Control housing on the flat roof of a robotic mower's chassis. Datum: roof surface, middle plane, hatch hinge axis (y = 0, rearward positive).

- Roof opening below: 100 mm wide, y = 63 to 155. Keep it dry with 3 mm foam, squeezed by 1.2 mm.
- Display board 96 x 84 mm, holes at x = ±42, y = 71 and 143. The display's top is 7 mm above the board; its 64 x 30 mm picture is centred at y = 87.
- Stick-on keypad, 124 x 118 mm, tail at y = 159. A clear stick-on window covers its cut-out over the picture.
- Hatch: 3 mm pins at height 15, ears at x = 42 to 45. A coil spring sits on one pin, at x = 26 to 41.
- Stop button: 3 mm pins at y = 193, height 15, reaching x = ±75.5. Under it a switch, 20 x 6.4 mm, at x = 20, y = 205, and a 9 mm spring at x = -14, y = 215.
- The floating shell's opening is 208 mm wide at its widest and about 200 mm at y = 0. It runs from y = -12 to about y = 252. The shell's underside is 14 mm above the roof beside and behind the opening, 23 mm in front of it. It shifts 10 mm each way, fore and aft too.
- Rain, sun, blows on the button. 50,000 a year.

Keypad, display, hatch and stop button all hang on this piece, so I make it one ASA moulding with 2.5 mm walls: a low tray, 180 x 254 mm, with a raised desk for keypad and display. At 180 mm wide it leaves 14 mm to the shell at the widest place and just over 10 mm at its front end, enough for the float. Fore and aft it has only 5 mm, so there it passes under the shell: the tray is 10 mm high under an edge at 14 mm, the shelves 22 mm under one at 23 mm.

Six bosses stand on the roof while the rim stops 1.8 mm above it. That sets the foam's squeeze whatever the screw torque. The screws come from inside the chassis. Four of the bosses end blind under the hatch and the button, so no screw hole is open to rain.

A cross wall behind the hatch's hinge closes the dry room, so the foam need not pass the pin holes. The hinge pins press into two raised shelves, the button's pins into two lugs. The board hangs from four bosses under the desk. A close pocket holds the switch and a hollow peg the spring. The switch is glued in, because the tray is open under it for its terminals and rain would reach the dry room there. All but the pin holes draws in one direction; slides form those.

The model, in CadQuery:

```python
"""Console. z = 192 is the roof surface; the hatch's hinge axis lies at y = -3."""

import math
import cadquery as cq

THIN = 2.5
DRAFT = 1
PILOT = 3.3
BOSS = 8
SMALL_PILOT = 2.4
SMALL_BOSS = 6
ROOF = 192
CONSOLE, CONSOLE_Z, CONSOLE_TOP, CONSOLE_CORNERS = ((90, -10), (90, 244)), 193.8, 202, (8, 86)  # front and back corners
SHELF_X, SHELF_BACK, SHELF_TOP = 46, 19, 214
BULKHEAD_Y = 10  # the sealed room begins behind the hinge pins
DESK = ((71, 39), (71, 174))
DESK_TOP = 224
WINDOW = (64, 30)
WINDOW_Y = 84
KEYPAD_TAIL = 156
DESK_SCREWS, TRAY_SCREWS, TRAY_PILOT = ((60, 160),), ((60, 31), (36, 222)), 11.5  # the tray's hold down both ends of the seal
DISPLAY_BOARD_AT = (0, 104, 213.6)
DISPLAY_HOLES = (42, 36)
HINGE = (-3, 207)
PIN = 3
ROCKER = (190, 207)
ROCKER_LUG = 70
STOP_SPRING_AT, STOP_SPRING, STOP_SWITCH_AT, STOP_SWITCH = (-14, 212), (9, 0.8), (20, 202), (20, 6.4, 10)
COIL_X = 26.5


def tan(degrees):
    return math.tan(math.radians(degrees))


def both(places):
    """Places on the right, and their mirror images on the left."""
    return [(side * x, y) for x, y in places for side in (1, -1)]


def whole(half):
    """Centre and size of a symmetrical rectangle from its right edge."""
    (x, front), (_, back) = half
    return 0, (front + back) / 2, 2 * x, back - front


def pegs(places, z, d, length, draft=DRAFT):
    """Bosses or core pins: d across at the root, narrowing upward."""
    cone = cq.Solid.makeCone(d / 2, d / 2 - length * tan(draft), length)
    return cq.Workplane("XY", origin=(0, 0, z)).pushPoints(places).eachpoint(lambda loc: cone.moved(loc), True)


def rounded(wide, long, r=0, inset=0):
    """A rectangle rounded by r (or by front and back radii) and moved inward by inset."""
    outline = cq.Sketch().rect(wide - 2 * inset, long - 2 * inset)
    front, back = r if isinstance(r, tuple) else (r, r)
    for corners, radius in (("<Y", front), (">Y", back)):
        if radius:
            outline = outline.vertices(corners).fillet(radius - inset).reset()
    return outline


def block(x, y, wide, long, z0, z1, r=0, draft=DRAFT, inset=0):
    """A drafted block: the outline holds at z0 and narrows toward z1."""
    height = z1 - z0
    bottom = rounded(wide, long, r, inset)
    top = rounded(wide, long, r, inset + height * tan(draft))
    return (
        cq.Workplane("XY")
        .placeSketch(bottom, top.moved(cq.Location(cq.Vector(0, 0, height))))
        .loft(ruled=True)
        .translate((x, y, z0))
    )


def console_body(depth):
    """A low tray with two shelves at the hinge and a desk for the keypad."""
    top = CONSOLE_TOP - depth
    return (
        block(*whole(CONSOLE), CONSOLE_Z, SHELF_TOP - depth, CONSOLE_CORNERS, 1.5, depth)
        .cut(block(0, 0, 2 * (SHELF_X - 0.3 + depth), 80, top, 230, draft=-DRAFT))
        .cut(block(0, SHELF_BACK + 150 - depth, 300, 300, top, 230, draft=-DRAFT))
        .union(block(*whole(DESK), top - 1, DESK_TOP - depth, 10, 3, depth))
    )


def tube(at, root, length, d):
    """A hollow peg that guides a spring."""
    return pegs([at], root, d, length, 2).cut(pegs([at], root, d - 3.6, length, -0.5))


def pin_holes(at, d, x0, x1):
    right = cq.Workplane("YZ", origin=(x0, 0, 0)).pushPoints([at]).circle(d / 2).extrude(x1 - x0)
    return right.mirror("YZ", union=True)


def display_screws():
    x, y = DISPLAY_HOLES
    return both([(x, DISPLAY_BOARD_AT[1] + side * y) for side in (1, -1)])


ceiling, seat, (wide, long, _) = DESK_TOP - THIN, DISPLAY_BOARD_AT[2], STOP_SWITCH
pivot_y, pivot_z = ROCKER

console = console_body(0).cut(console_body(THIN))
bulkhead = block(0, BULKHEAD_Y, 190, 1.8, CONSOLE_Z, SHELF_TOP, draft=-0.5)
console = console.union(bulkhead.intersect(console_body(THIN / 2)))

console = (
    console
    .union(pegs(both(DESK_SCREWS), ROOF, BOSS - 0.4, ceiling - ROOF, -0.5))
    .cut(pegs(both(DESK_SCREWS), ROOF, PILOT, ceiling - ROOF, 0.5))
    # the tray's bosses are blind, and end under the hatch and the stop button
    .union(pegs(both(TRAY_SCREWS), ROOF, BOSS - 0.4, CONSOLE_TOP - THIN - ROOF, -0.5))
    .union(pegs(both(TRAY_SCREWS), CONSOLE_TOP, BOSS - 0.4, ROOF + TRAY_PILOT + 2 - CONSOLE_TOP))
    .cut(pegs(both(TRAY_SCREWS), ROOF, PILOT, TRAY_PILOT, 0.5))
    .union(pegs(display_screws(), seat, SMALL_BOSS, ceiling - seat, -DRAFT))
    .cut(pegs(display_screws(), seat, SMALL_PILOT, ceiling - seat + 0.7, 0.5))
    .cut(block(0, WINDOW_Y, *WINDOW, ceiling, DESK_TOP, 2))
    .cut(block(0, KEYPAD_TAIL, 24, 3, ceiling, DESK_TOP, 1))
)

# a rib keeps the hatch's spring on its pin
console = console.union(block(COIL_X - 3.4, HINGE[0] + 2, 2, 10, CONSOLE_TOP, HINGE[1] + 2.5))

# lugs of the stop button, seats of its spring and its switch
for x, y in both([(ROCKER_LUG - 3, pivot_y)]):
    console = console.union(block(x, y, 6, 8.4, CONSOLE_TOP, pivot_z + 4))
console = console.union(tube(STOP_SPRING_AT, CONSOLE_TOP, 12, STOP_SPRING[0] - 2.4))
switch_seat = block(*STOP_SWITCH_AT, wide + 4, long + 4, CONSOLE_TOP, CONSOLE_TOP + 6).cut(
    block(*STOP_SWITCH_AT, wide + 0.1, long + 0.1, CONSOLE_TOP, CONSOLE_TOP + 6, draft=-0.5)
)
console = (
    console
    .union(switch_seat)
    .cut(block(*STOP_SWITCH_AT, wide - 4, long - 2.4, CONSOLE_TOP - THIN, CONSOLE_TOP))
    .cut(pin_holes(HINGE, PIN - 0.06, SHELF_X - 2, 95))
    .cut(pin_holes(ROCKER, PIN - 0.06, ROCKER_LUG - 7, ROCKER_LUG + 1))
)

result = console
```
